Equipment deck of an indoor robot, between wheels and tower; 1,000 a year. Datum: robot centre at the deck's underside, front −y, millimetres. Stay inside radius 246.

- Posts below: M8 at (±135,−150), (±136,−62), (±150,135).
- Tower pillars above: M8 at (±136,−40), (±150,135); front ones pull 220 N each.
- Suspension springs: M6 at (±135,0), 180 N up each.
- Shells, 19 below datum: M4 threads at (±112,196) facing rearward; screws forward through (±216,−90).
- Lidar 56 square: M3, 43 square at (0,−208), from below.
- Fan: 60 square, M4 on 50 square, 47 above datum, against y=196.
- M4: computer (−62±52,24±70), driver (54±38,24±69), inertial sensor (−204±10,−30±30), battery tray (±92,−150), (±92,40).
- M3 standoffs: (±80,144±36), (6,144±36), (14,−160), (−14,−90).
- Pass cable bundles (34 bore) at (±112,140), brake cables at (±171,137), 13 hose at (186,118).

So many fixings at different heights suit one folded sheet, laser-cut and powder coated. Steel 4 mm thick can be tapped for the M4 and M6 screws, and holds the pressed-in M3 standoffs.

The front pillars stand 22 mm behind their posts and the springs 62 mm, so the sheet bends between these posts and the rear ones, 197 mm apart. With both loads up, each front post holds (220 × 175 + 180 × 135) / 197 = 319 N, and the moment peaks at the spring: 319 × 62 − 220 × 40 = about 11,000 N mm. On about 40 mm of width, less the 6 mm hole, that is 121 MPa, half of the 235 MPa at which mild steel S235 yields. At the rear, pillar and post share one hole and the load passes straight through.

The outline is a disc of 236 mm radius, cut flat fore and aft, and stepped in at both sides to make room for the front folds. A tongue 60 mm wide runs forward under the lidar. Four tabs fold down for the shells: the rear pair is tapped, and the front pair has clearance holes. A fifth leg, 70 mm wide, folds up at the rear as the fan's wall, with a 54 mm opening. Large holes take rubber grommets, so no cable lies on a cut edge.

The model, in build123d:

```python
"""Lidar deck."""

import math
from build123d import *

RADIUS = 250
LIDAR_Y = -208
FILLER_POSTS = [(14, -160), (-14, -90)]
HOSE_HOLE = 18
OUTLET_AT = (186, 118)
BOWDEN_AT = [(-171, 137), (171, 137)]
BOWDEN_HOLE = 12
CARRIER_X = 135
TRAY_SCREWS = [(x, y) for x in (-92, 92) for y in (-150, 40)]
DECK_Z, DECK_T, DECK_R = 195, 4, 236
TAB_X = 112
TAB_Y = 196
TAB_W = 24
LOW_TAB_Z = 176
FRONT_TAB_X, FRONT_TAB_Y = 216, -90  # outboard of the wheels, where a driver comes in from the rear
STANDOFF_AT = [(side * x, y) for x, y in ((135, -150), (136, -62), (150, 135)) for side in (-1, 1)]
PILLAR_AT = [(-136, -40), (136, -40), *STANDOFF_AT[4:]]
GROMMET_AT = [(-112, 140), (112, 140)]
GROMMET_HOLE = 40
LIDAR_HOLES = 43
FAN_Z, FAN_SIZE, FAN_HOLES = 242, 60, 50
UNITS = {"Computer": (120, 124, 48), "Wheel driver": (92, 122, 30), "Inertial sensor": (36, 44, 14), "Router": (56, 80, 24)}
ON_DECK = {"Computer": (-62, 24), "Wheel driver": (54, 24), "Inertial sensor": (-204, -30)}
EAR_HOLE = 8
POWER_BOARD_AT, POWER_BOARD_SIZE, MIDDLE_POST_X = (0, 144), (170, 82), 6
BOARD_MARGIN = 5
CLEAR = {3: 3.4, 4: 4.5, 5: 5.5, 6: 6.6, 8: 9}
STANDOFF_D = 4.2
X, Y, Z = Vector(1, 0, 0), Vector(0, 1, 0), Vector(0, 0, 1)
DECK_TOP = DECK_Z + DECK_T


def facing(point, way):
    """The place at point whose z axis points along way."""
    way = Vector(way)
    return Plane(point, x_dir=Y if abs(way.X) > 0.999 else (X - way * way.dot(X)), z_dir=way).location


def square(pitch):
    return [(x, y) for x in (-pitch / 2, pitch / 2) for y in (-pitch / 2, pitch / 2)]


def corners(size, margin, centre=(0, 0)):
    return [(centre[0] + i * (size[0] / 2 - margin), centre[1] + j * (size[1] / 2 - margin)) for i in (-1, 1) for j in (-1, 1)]


def rod(point, way, d, length, draft=0):
    """A round pin or boss from point along way, growing by its draft."""
    plane = Plane(facing(point, way))
    if not draft:
        return Solid.make_cylinder(d / 2, length, plane)
    return Solid.make_cone(d / 2, d / 2 + length * math.tan(math.radians(draft)), length, plane)


def flange(root, out, up, width, height, t, r=0):
    """A right-angle bend of inside radius t, and its leg. root: the middle of the sheet's edge on the inside of the bend; height counts from there."""
    out, up = Vector(out), Vector(up)
    with BuildPart() as leg:
        with BuildSketch(Plane(root, x_dir=out, z_dir=out.cross(up))):
            with Locations((0, t)):
                Circle(2 * t)
                Circle(t, mode=Mode.SUBTRACT)
                Rectangle(2 * t, 2 * t, align=(Align.MIN, Align.MAX), mode=Mode.INTERSECT)
        extrude(amount=width / 2, both=True)
        if height > t:
            with BuildSketch(Plane(Vector(root) + (out + up) * t, x_dir=up.cross(out), z_dir=out)) as face:
                Rectangle(width, height - t, align=(Align.CENTER, Align.MIN))
                if r:
                    fillet(face.vertices().group_by(Axis.Y)[-1], r)
            extrude(amount=t)
    return leg.part


def front_plane(y, z, x=0):
    """A sketch plane that faces the front, with x to the right and its own y upward."""
    return Plane((x, y, z), x_dir=X, z_dir=-Y)


def holes(d, points):
    """Round holes in the open sketch."""
    with Locations(*points):
        Circle(d / 2, mode=Mode.SUBTRACT)


def ear_holes(unit, centre=(0, 0)):
    width, length, _ = UNITS[unit]
    return corners((width, length + 4 * EAR_HOLE), EAR_HOLE, centre)


CARRIERS = [(-CARRIER_X, 0), (CARRIER_X, 0)]
LIDAR_SCREWS = [(x, LIDAR_Y + y) for x, y in square(LIDAR_HOLES)]
UNIT_SCREWS = [p for name, at in ON_DECK.items() for p in ear_holes(name, at)]
POWER_BOARD_HOLES = corners(POWER_BOARD_SIZE, BOARD_MARGIN) + [(MIDDLE_POST_X, side * (POWER_BOARD_SIZE[1] / 2 - BOARD_MARGIN)) for side in (-1, 1)]
POWER_BOARD_POSTS = [(POWER_BOARD_AT[0] + x, POWER_BOARD_AT[1] + y) for x, y in POWER_BOARD_HOLES]


def shell_tab(part_z, t, x, y, z, d):
    """A tab of a plate that lies at part_z, with a hole of diameter d at (x, y, z) in its outer face."""
    out, up = Y * math.copysign(1, y), Z * math.copysign(1, z - part_z)
    root = Vector(x, y, t * (up.Z > 0)) - out * 2 * t
    with BuildPart() as tab:
        add(flange(root, out, up, TAB_W, abs(z - part_z - root.Z) + 11, t, 4))
        add(rod((x, y, z - part_z), -out, d, t), mode=Mode.SUBTRACT)
    return tab.part


def deck_outline(r, t):
    """A disc, cut back where the shells' tabs are folded."""
    root, inner = FRONT_TAB_Y + 2 * t, FRONT_TAB_X - TAB_W / 2
    with BuildSketch() as outline:
        Circle(r)
        Rectangle(2 * r, 2 * (TAB_Y - 2 * t), mode=Mode.INTERSECT)
        with Locations(*[(side * (inner - t + RADIUS / 2), root) for side in (-1, 1)]):
            Rectangle(RADIUS, RADIUS, align=(Align.CENTER, Align.MAX), mode=Mode.SUBTRACT)
        with Locations((-FRONT_TAB_X, root), (FRONT_TAB_X, root)):
            Rectangle(TAB_W, TAB_W, align=(Align.CENTER, Align.MIN))
    return outline.sketch


def deck_tabs(part_z, t, z):
    return [shell_tab(part_z, t, side * x, y, z, d) for side in (-1, 1) for x, y, d in ((FRONT_TAB_X, FRONT_TAB_Y, CLEAR[4]), (TAB_X, TAB_Y, 4))]


t, edge = DECK_T, TAB_Y - 2 * DECK_T
with BuildPart() as deck:
    with BuildSketch():
        add(deck_outline(DECK_R, t))
        with Locations((0, LIDAR_Y + 10)):
            RectangleRounded(60, 78, 4)
        holes(CLEAR[8], STANDOFF_AT + PILLAR_AT[:2])
        holes(6, CARRIERS)
        holes(4, UNIT_SCREWS + TRAY_SCREWS)
        holes(CLEAR[3], LIDAR_SCREWS)
        holes(STANDOFF_D, POWER_BOARD_POSTS + FILLER_POSTS)
        holes(GROMMET_HOLE, GROMMET_AT)
        holes(BOWDEN_HOLE, BOWDEN_AT)
        holes(HOSE_HOLE, [OUTLET_AT])
    extrude(amount=t)
    add(deck_tabs(DECK_Z, t, LOW_TAB_Z))
    add(flange((0, edge, t), Y, Z, FAN_SIZE + 10, FAN_Z - DECK_TOP + FAN_SIZE / 2 + 5, t, 4))
    with BuildSketch(front_plane(TAB_Y, FAN_Z - DECK_Z)):
        Circle(FAN_SIZE / 2 - 3)
        with Locations(*square(FAN_HOLES)):
            Circle(CLEAR[4] / 2)
    extrude(amount=t, mode=Mode.SUBTRACT)

result = deck.part
```
